This sliding body of a twin-cylinder air slide carries a tool along two fixed rods. Datum: body centre, x along the rods, tool at -y.
- Rods: y 0, z ±17.5. Piston seals need 25 H7 bores and stop 28.5 mm from each end; free, they measure 25.8 mm
- Bearing covers, pressed into the bores, fill 3.3 to 19.8 mm from each end; 25.8 mm flange to 5.5 mm, 22 mm nose from 15 mm; backed by DIN 472 26 x 1.2 rings
- Shock absorbers 9.85 x 40 mm, flush with the ends at y 8, z 0; blow 1,690 N
- Tool: 6 kg, M6 screws from the tool's side or M5 cap screws from the back, at x ±45, z ±33.5; 6 mm pins at x ±45, z 0
- Magnet: M3 in the -z side, x ±70.5, y 6
- Air: 1.5 MPa proof; the bores are joined at each end
- Fixed plates 259 mm apart, stroke 100 mm; machine face y 18
- 2,000 a year

Two long parallel bores at 2,000 a year suit an extrusion in 6063-T6, which brings both holes and the outline. It is sawn, milled to 157 mm long, bored to the rods' 35 mm pitch, honed and hard anodised. Honing alone would follow the extruded holes, and the rods would bind. The section is 79 x 32 mm. Two bands 1 mm deep leave three lands to mill for the tool.

The web between the bores is 10 mm, as wide as an absorber pocket, so the pockets lie off the rods' plane, at y 8. Two M6 screws from the work face lock each absorber.

An Rp1/8 port in the +z side, 19.5 mm from each end, lets a 4 mm drill pass through the web and join the bores. Undercuts of 26.2 mm keep the free piston seal off the hole edges.

One pin gets a round hole and the other a slot, so a small pitch error does not jam the tool. The tool screws' holes leave 0.9 mm to the bores, the thinnest wall under pressure.

The model, in FreeCAD:

```python
"""Housing."""

import math
import FreeCAD as App
import Part
from FreeCAD import Vector

ROD_PITCH = 35
STOP_Y = 8  # bolts and absorbers lie behind the rods' plane, where the web is wide enough
MOUNT_PITCH = 67
EDGE = 0.5  # chamfer of the outer corners
MOUTH = 0.3  # chamfer of the holes
M3 = (3, 0.5, 2.5)
M6 = (6, 1, 5)
RP_1_8 = (9.728, 0.907, 8.6)
DRILL_POINT = 140
LEAD_IN = 30  # angle of the chamfers that seals pass
REAM_STOCK = 0.2  # a reamed hole is drilled so much smaller
REAM_SHORT = 0.5  # and so much deeper
MOUNT_HOLE = 5.2
MOUNT_THREAD = 12
COUNTERBORE = 9.5
COUNTERBORE_DEPTH = 5.4
HOUSING_L = 157
HOUSING_W = 79
HOUSING_H = 32
BAND_FROM = 7  # the shallow bands, from the centre line
BAND_TO = 27
BAND_DEPTH = 1
MOUNT_SPAN = 90
DOWEL = 6  # H7 once anodised, for ISO 8734 pins
DOWEL_SLOT = 8
DOWEL_DEPTH = 8
LOCK_SCREWS = (10, 26)  # the absorbers' set screws, from each end
MAGNET_HOLE_IN = 8  # M3 holes for a magnet holder in the lower side, from each end
MAGNET_HOLE_Y = 6
MAGNET_THREAD = 5
MAGNET_DRILL = 6.5
BORE = 25  # H7 once anodised; honed to Ra 0.1 before it, which leaves the seals about Ra 0.4
RECESS = 26  # takes the cover's flange and the circlip
RECESS_DEPTH = 5.3
CLIP_IN = 2  # from the end to the circlip's groove
PORT_IN = 19.5  # from each end, in the upper side
UNDERCUT = 26.2  # round each bore where port and passage open: wider than the free piston seal, which so passes their edges untouched
UNDERCUT_W = 10  # between its lead-ins, and wider than the port's thread; the seal's travel ends 2.5 short of the inner one
PASSAGE = 4  # runs on from each port through the web and joins the two bores; the port's plug closes it
PASSAGE_END = -ROD_PITCH / 2 + BORE / 2 - 0.5  # just inside the lower bore
POCKET = 10  # for the absorbers
BORE_CLIP = dict(t=1.2, lug=4.7, b=2.8, hole=2, groove=27.2, slot=1.3, gap=5.3)  # DIN 472 26 x 1.2
CLIP_TO = CLIP_IN + BORE_CLIP["slot"]
ABSORBER_L = 40
SIDES = (-1, 1)


def lead(radial):
    """Length of a seal's lead-in that rises by so much."""
    return radial / math.tan(math.radians(LEAD_IN))


def point(d, angle=DRILL_POINT):
    """Length of a drill's point."""
    return d / 2 / math.tan(math.radians(angle / 2))


def mouth(origin, inward):
    """The place of a hole: z runs into the metal."""
    return App.Placement(Vector(*origin), App.Rotation(Vector(0, 0, 1), Vector(*inward))).toMatrix()


def turned(*outline):
    """A body of revolution about z through the points (radius, z)."""
    points = [Vector(r, 0, z) for r, z in outline]
    profile = Part.Face(Part.makePolygon(points + points[:1]))
    return profile.revolve(Vector(0, 0, 0), Vector(0, 0, 1), 360)


def hole(d, depth, thread=None, thread_depth=0, flat=False, angle=DRILL_POINT):
    """A chamfered hole along z, with a plain thread at its major diameter."""
    top = (thread[0] if thread else d) / 2
    tapped = [(top, thread_depth), (d / 2, thread_depth)] if thread and thread_depth < depth else []
    r = d / 2 if tapped else top
    return turned((0, 0), (top + MOUTH, 0), (top, MOUTH), *tapped, (r, depth), (0, depth + (0 if flat else point(d, angle))))


def reamed_hole(d, depth):
    """Chamfered and blind, with a flat floor a little past the reamer's end."""
    r, drill = d / 2, (d - REAM_STOCK) / 2
    return turned((0, 0), (r + MOUTH, 0), (r, MOUTH), (r, depth), (drill, depth), (drill, depth + REAM_SHORT), (0, depth + REAM_SHORT))


def mounting_hole(length):
    """Counterbored at z = 0 and tapped M6 from the far side."""
    bore, drill, thread = COUNTERBORE / 2, MOUNT_HOLE / 2, M6[0] / 2
    return turned((0, 0), (bore + MOUTH, 0), (bore, MOUTH), (bore, COUNTERBORE_DEPTH), (drill, COUNTERBORE_DEPTH), (drill, length - MOUNT_THREAD),
                  (thread, length - MOUNT_THREAD), (thread, length - MOUTH), (thread + MOUTH, length), (0, length))


def housing_outline():
    """The extrusion's outline as (y, z): three lands and two bands on the work face."""
    face, floor, side = HOUSING_H / 2, HOUSING_H / 2 - BAND_DEPTH, HOUSING_W / 2
    half = [(face, side - EDGE), (face - EDGE, side), (EDGE - face, side), (-face, side - EDGE),
            (-face, BAND_TO), (-floor, BAND_TO - BAND_DEPTH), (-floor, BAND_FROM + BAND_DEPTH), (-face, BAND_FROM)]
    return half + [(y, -z) for y, z in reversed(half)]


def cylinder_wall():
    """Half a bore as (radius, depth from the end): the flange's shoulder, the cover's seat, the undercut and the start of the cylinder."""
    bore, recess, undercut = BORE / 2, RECESS / 2, UNDERCUT / 2
    near, far, flank = PORT_IN - UNDERCUT_W / 2, PORT_IN + UNDERCUT_W / 2, lead(undercut - bore)
    return [(recess, RECESS_DEPTH), (bore, RECESS_DEPTH + lead(recess - bore)), (bore, near - flank), (undercut, near), (undercut, far), (bore, far + flank)]


end, face, side = HOUSING_L / 2, HOUSING_H / 2, HOUSING_W / 2
recess, groove = RECESS / 2, BORE_CLIP["groove"] / 2
cover_seat = [(0, 0), (recess + MOUTH, 0), (recess, lead(MOUTH)), (recess, CLIP_IN), (groove, CLIP_IN), (groove, CLIP_TO), (recess, CLIP_TO),
              *cylinder_wall()]
bore = turned(*cover_seat, *[(r, HOUSING_L - z) for r, z in reversed(cover_seat)])  # from end to end
pocket = hole(POCKET, ABSORBER_L, flat=True)
mounting = mounting_hole(HOUSING_H)
dowel = reamed_hole(DOWEL, DOWEL_DEPTH)
lock_screw = hole(M6[2], face + STOP_Y, M6, face + STOP_Y, flat=True)
port = hole(RP_1_8[2], side - ROD_PITCH / 2, RP_1_8, side - ROD_PITCH / 2, flat=True)
passage = Part.makeCylinder(PASSAGE / 2, side - PASSAGE_END)
magnet = hole(M3[2], MAGNET_DRILL, M3, MAGNET_THREAD)

outline = [Vector(-end, y, z) for y, z in housing_outline()]  # the back is plain
housing = Part.Face(Part.makePolygon(outline + outline[:1])).extrude(Vector(HOUSING_L, 0, 0))

# locating slot
r = DOWEL / 2
left = -MOUNT_SPAN / 2 - (DOWEL_SLOT - DOWEL) / 2
right = -MOUNT_SPAN / 2 + (DOWEL_SLOT - DOWEL) / 2
slot = Part.Wire([
    Part.LineSegment(Vector(left, -face, -r), Vector(right, -face, -r)).toShape(),
    Part.Arc(Vector(right, -face, -r), Vector(right + r, -face, 0), Vector(right, -face, r)).toShape(),
    Part.LineSegment(Vector(right, -face, r), Vector(left, -face, r)).toShape(),
    Part.Arc(Vector(left, -face, r), Vector(left - r, -face, 0), Vector(left, -face, -r)).toShape(),
])
housing = housing.cut(Part.Face(slot).extrude(Vector(0, DOWEL_DEPTH, 0)))
rim = [e for e in housing.Edges
       if abs(e.CenterOfMass.y + face) < 1e-4 and abs(e.CenterOfMass.x + MOUNT_SPAN / 2) < DOWEL_SLOT and abs(e.CenterOfMass.z) < DOWEL]
housing = housing.makeChamfer(MOUTH, rim)

housing = housing.cut(dowel.transformed(mouth((MOUNT_SPAN / 2, -face, 0), (0, 1, 0))))
housing = housing.cut([bore.transformed(mouth((-end, 0, t * ROD_PITCH / 2), (1, 0, 0))) for t in SIDES])
housing = housing.cut([pocket.transformed(mouth((s * end, STOP_Y, 0), (-s, 0, 0))) for s in SIDES])
housing = housing.cut([mounting.transformed(mouth((s * MOUNT_SPAN / 2, face, t * MOUNT_PITCH / 2), (0, -1, 0))) for s in SIDES for t in SIDES])
housing = housing.cut([lock_screw.transformed(mouth((s * (end - x), -face, 0), (0, 1, 0))) for s in SIDES for x in LOCK_SCREWS])
for tool in (port, passage):
    housing = housing.cut([tool.transformed(mouth((s * (end - PORT_IN), 0, side), (0, 0, -1))) for s in SIDES])
housing = housing.cut([magnet.transformed(mouth((s * (end - MAGNET_HOLE_IN), MAGNET_HOLE_Y, -side), (0, 0, 1))) for s in SIDES])

result = housing
Part.show(result)
```
